- Closes a spring's bore from below and is the spring's fixed seat, in a gripper's aluminium housing.
- Datum: the step at the inner end of the plug's seat.
- Seat: 8.5 diameter, 8 deep from the housing's mounting face. Inside the step the bore narrows to 7.9.
- Behind the mounting face lies the arm's adapter, flat against it, so nothing may stand proud.
- Spring: 7.3 outside, 6.1 inside, resting at the step's height with at most 3.7 N.
- It must come out again for service without damage to the bore, reached from the mounting face only.
- Oil mist; 1600 a year.

The spring pushes with less than 4 N, so a light press fit is enough and a threaded plug would be wasted work. Acetal gives under the press and spares the aluminium bore when the plug comes out. It is turned from rod.

The plug is 8.56 mm in the 8.5 mm seat and goes home against the step, which fixes the spring's length without measuring. A small lead-in at the inner end starts it straight. At 7.5 mm long it stays 0.5 mm below the mounting face. The adapter then closes the seat behind it, so the plug can't work its way out in use.

A spigot of 5.8 mm, 2 mm high, centres the spring and keeps it off the bore's wall. For service there is an M3 thread in the outer end: run in any M3 screw and pull.

The model, in FreeCAD:

```python
"""Spring plug."""

from math import radians, tan

import FreeCAD as App
import Part
from FreeCAD import Vector

PRESS_LEAD = 0.15
PRESS_LEAD_L = 0.6
PIN_SPIGOT_D = 5.8
PIN_SPIGOT_H = 2
PIN_EDGE = 0.3
SPRING_PLUG_SEAT_D = 8.5  # the plug is pressed home on its step, and the robot's adapter lies behind it
SPRING_PLUG_D, SPRING_PLUG_L = SPRING_PLUG_SEAT_D + 0.06, 7.5

# draws the plug out
PULLING_THREAD_D = 2.5
PULLING_THREAD_DEPTH = 7  # depth at full diameter
PULLING_THREAD_MOUTH = 3.4  # countersunk mouth
PULLING_THREAD_M = 3  # metric thread
PULLING_THREAD_M_DEPTH = 5.5
PULLING_THREAD_POINT = 140  # the point's angle


def turned(outline):
    """Revolves an outline of (radius, z) points about the Z axis."""
    points = [Vector(u, 0, v) for u, v in outline]
    face = Part.Face(Part.makePolygon(points + points[:1]))
    return face.revolve(Vector(0, 0, 0), Vector(0, 0, 1), 360)


r, spigot, c = SPRING_PLUG_D / 2, PIN_SPIGOT_D / 2, PIN_EDGE
plug = turned([(0, -SPRING_PLUG_L), (r, -SPRING_PLUG_L), (r, -PRESS_LEAD_L), (r - PRESS_LEAD, 0), (spigot, 0),
               (spigot, PIN_SPIGOT_H - c), (spigot - c, PIN_SPIGOT_H), (0, PIN_SPIGOT_H)])

# The pulling thread goes up from the plug's lower face
hole_r, wide, mouth = PULLING_THREAD_D / 2, PULLING_THREAD_M / 2, PULLING_THREAD_MOUTH / 2
tip = round(hole_r / tan(radians(PULLING_THREAD_POINT / 2)), 3)
hole = turned([(0, 0), (mouth, 0), (wide, mouth - wide),
               (wide, PULLING_THREAD_M_DEPTH), (hole_r, PULLING_THREAD_M_DEPTH),
               (hole_r, PULLING_THREAD_DEPTH), (0, PULLING_THREAD_DEPTH + tip)])
hole.translate(Vector(0, 0, -SPRING_PLUG_L))

result = plug.cut(hole)
Part.show(result)
```
